- Covers the openings at the joints of a robot arm, through which leads are wound and, at one of them, a belt and its pulley are put in. It keeps dust and fingers out.
- Six per arm, all the same; 600 a year.
- Each opening is up to 35.4 mm across, in a printed housing.
- Round it lies a flat seat. Four seats are 51.2 mm across, inside a rim 1.5 mm high; the other two are raised discs 50 mm across, without a rim. One of these discs is cut by a gap 18 mm wide, from the opening to a second belt pulley just beyond its edge, and has a hole of 16 x 6.5 mm in its side, where a key reaches a set screw. Along the seat's diagonals the plastic is at least 6 mm thick.
- Behind the seat, only 1 mm is free before the nearest moving part.
- It must come off and go back many times, with hand tools.
- It is in view, and hands brush over it, so nothing sharp or raised.
- No load but a hand leaning on it.

A plain disc does the job, except at one seat. At 50 mm across it drops into the rimmed seats with 0.6 mm all round, matches the edge of the raised ones, and overlaps the largest opening by more than 7 mm, except across the 18 mm gap.

There the overlap is nil. The pulley leaves only about 3 mm beside the disc's edge, too little for a finger, but dust gets in. The key's hole lets in dust too and, at 6.5 mm high, a small fingertip, with a pulley turning 8 mm behind it. No cap on this seat can stop that, so the forearm's designer is asked for two more pieces. Until both are fitted, dust gets in here, and a fingertip at the hole.

The first is a printed cover over the second pulley's pocket and the groove for nuts that crosses it, 58 mm wide and reaching 112 mm from the disc's middle. A foam strip on its edge closes against the disc, which still comes off alone. Inside, it stands 5 mm above the disc's seat, about 1 mm clear of the screw heads that turn with the pulley. Its long edges are rounded by 10 mm, like the forearm's, and at its far end its outside comes down to 1 mm above the seat, because the upper arm passes close by when the arm folds: about 1 mm from these edges, with the forearm rolled. A motor sheds some heat into this pocket, so its temperature has to be measured with the cover on.

The second is a rubber plug of 16 x 6.5 mm for the key's hole. It goes 6 mm deep, which leaves 2 mm to the pulley, and a lip keeps it from being pushed further.

Four M2.5 screws on a 30 mm square lie 21.2 mm from the middle, about halfway between the opening's edge and the seat's edge, so there is plastic on both sides of each thread. They go into metal inserts in the housing, which stand repeated opening.

The disc is 4.5 mm thick: 2 mm under each head and 2.5 mm for the head itself, which ends level with the surface. Its back is flat, so nothing reaches toward the moving parts. The outer edge is rounded by 1 mm for the hands that pass over it.

At 600 a year a simple mould could be argued for, but the disc is small and quick to print in the housing's own PETG. It is printed solid, on its flat back.

CAD program (CadQuery, mm):

```python
"""Cap."""

import cadquery as cq

CLEARANCE = {2.2: 2.5, 2.5: 2.9, 2.9: 3.3, 3: 3.4, 4: 4.5, 5: 5.5}
HEAD = {2.2: 4.2, 2.5: 4.5, 2.9: 5.5, 3: 5.5, 4: 7, 5: 8.5}
CAP_R = 25
CAP_T = 4.5
CAP_PITCH = 30


cap = (
    cq.Workplane("XY")
    .circle(CAP_R)
    .extrude(CAP_T)
    .faces(">Z")
    .edges()
    .fillet(1)
    .faces(">Z")
    .workplane(origin=(0, 0, CAP_T))
    .rarray(CAP_PITCH, CAP_PITCH, 2, 2)
    .cboreHole(CLEARANCE[2.5], HEAD[2.5] + 2 * 0.25, CAP_T - 2)
)

result = cap
```
